Small driven pulley for a wrist drive, 300 a year. The belt is HTD, 3 mm pitch, 6 mm wide, and comes from a 24-tooth motor pulley at the same speed, up to 3,000 rpm. Peak torque on the shaft is 0.53 N m.

Distances run outward from the gear's face:
- The bearing's inner ring, 11.5 mm across, has its face at 17. The pulley must clamp it. A circlip's lugs around it reach in to 13.6 mm diameter.
- A fixed neck, 27 mm across, ends at 19.5.
- The belt's middle runs at 24.6.
- The shaft is 8 mm thick and ends at 26.7 with an M3 thread, for a screw with a 12 x 1 mm washer. Its 2 mm key stands 0.8 mm proud from 17.5 to 25.5.
- A cover's inside lies at 34.

The belt must slip off outward.

With 24 teeth the ratio is 1:1 and the tips measure 22.2 mm. The pulley is turned from aluminium 6061, grooved and broached.

Its nose, 11.2 mm across, passes inside the circlip's lugs to press on the bearing's inner ring. The 26 mm flange begins at 20 mm, half a millimetre clear of the fixed neck, and guides the belt on that side. The teeth run from 21 to 28.2 mm and are open outward for the belt.

The shaft ends inside the pulley, so the washer sits in a 13 mm recess whose floor is at 27 mm, 0.3 mm beyond the shaft. It clamps the pulley, and the screw's head ends at 31 mm, 3 mm short of the cover.

The key presses 0.53 / 0.0044 = 120 N on about 5 mm², 25 MPa. The keyway leaves only about half a millimetre of wall in the nose. The grooved part, where the wall is thick, takes most of the key's length.

CAD program (FreeCAD, mm):

```python
"""J5 pulley."""

import math
import FreeCAD as App
import Part
from FreeCAD import Vector

X = Vector(1, 0, 0)
Z = Vector(0, 0, 1)


def polar(r, angle):
    return Vector(r * math.cos(math.radians(angle)), r * math.sin(math.radians(angle)), 0)


# HTD 3M
pitch = 3
face = 7.2
flange = 1
land = 0.38  # inside the pitch line
groove = (0.91, 1.28, 0.3)  # radius, depth, and the radius of the tips beside it
TOOTH_FLANK = 7  # degrees

teeth = 24

# distances run outward from the circular spline's face
seat = 8  # under wave generator and pulley
nose = 11.2  # the outside of what bears on an inner ring
outer = 17  # where the bearings end
start = 21  # where the pulley's teeth begin
end = 27  # under the washer that holds the pulley
key = (2, 8, 1.2)  # width, length, depth in the shaft
washer = 12
edge = 0.2


def other_leg(span, leg):
    return math.sqrt(span ** 2 - leg ** 2)


def revolved(points):
    """The solid that an outline of (radius, z) sweeps about z."""
    outline = [Vector(r, 0, z) for r, z in points]
    return Part.Face(Part.makePolygon(outline + outline[:1])).revolve(Vector(0, 0, 0), Z, 360)


def groove_points(form, rim):
    """Nine points across a groove on the x axis, in a rim of this radius: rounded tip, flank, bottom, flank, rounded tip."""
    r, depth, tip = form
    outward, aside = polar(1, TOOTH_FLANK), polar(1, 90 + TOOTH_FLANK)
    foot = X * (rim - depth + r) + aside * r
    off = foot.dot(aside) + tip
    centre = aside * off + outward * other_leg(rim - tip, off)
    radial = Vector(centre).normalize()
    half = [centre + v * tip for v in (radial, (radial - aside).normalize(), aside * -1)] + [foot]
    return [*half, X * (rim - depth), *(Vector(p.x, -p.y, 0) for p in half[::-1])]


def grooves(rim, z):
    """The gaps between a pulley's teeth, from z upward; the first points along x."""
    p = [v + Z * z for v in groove_points(groove, rim)]
    outline = Part.Wire([
        Part.Arc(p[0], p[1], p[2]).toShape(),
        Part.LineSegment(p[2], p[3]).toShape(),
        Part.Arc(p[3], p[4], p[5]).toShape(),
        Part.LineSegment(p[5], p[6]).toShape(),
        Part.Arc(p[6], p[7], p[8]).toShape(),
        Part.LineSegment(p[8], p[8] + X).toShape(),
        Part.LineSegment(p[8] + X, p[0] + X).toShape(),
        Part.LineSegment(p[0] + X, p[0]).toShape(),
    ])
    gap = Part.Face(outline).extrude(Z * face)
    return [gap.rotated(Vector(0, 0, 0), Z, k * 360 / teeth) for k in range(teeth)]


tip_diameter = round(2 * (pitch * teeth / (2 * math.pi) - land), 2)
front = start + face

bore = seat / 2
hub = nose / 2
rim = tip_diameter / 2
flange_radius = round(tip_diameter + 4) / 2
recess = (washer + 1) / 2

# Its nose bears on the inner ring, inside the circlip.
body = revolved([
    (bore + edge, outer), (hub - edge, outer), (hub, outer + edge),
    (hub, start - flange),
    (flange_radius - edge, start - flange), (flange_radius, start - flange + edge),
    (flange_radius, start - edge), (flange_radius - edge, start),
    (rim, start),
    (rim, front - edge), (rim - edge, front),
    (recess + edge, front), (recess, front - edge),
    (recess, end),
    (bore + edge, end), (bore, end - edge),
    (bore, outer + edge),
])

keyway_top = bore - key[2] + key[0] + 0.2
keyway = Part.makeBox(keyway_top, key[0], end - outer, Vector(0, -key[0] / 2, outer))

result = body.cut([keyway, *grooves(rim, start)]).removeSplitter()
Part.show(result)
```
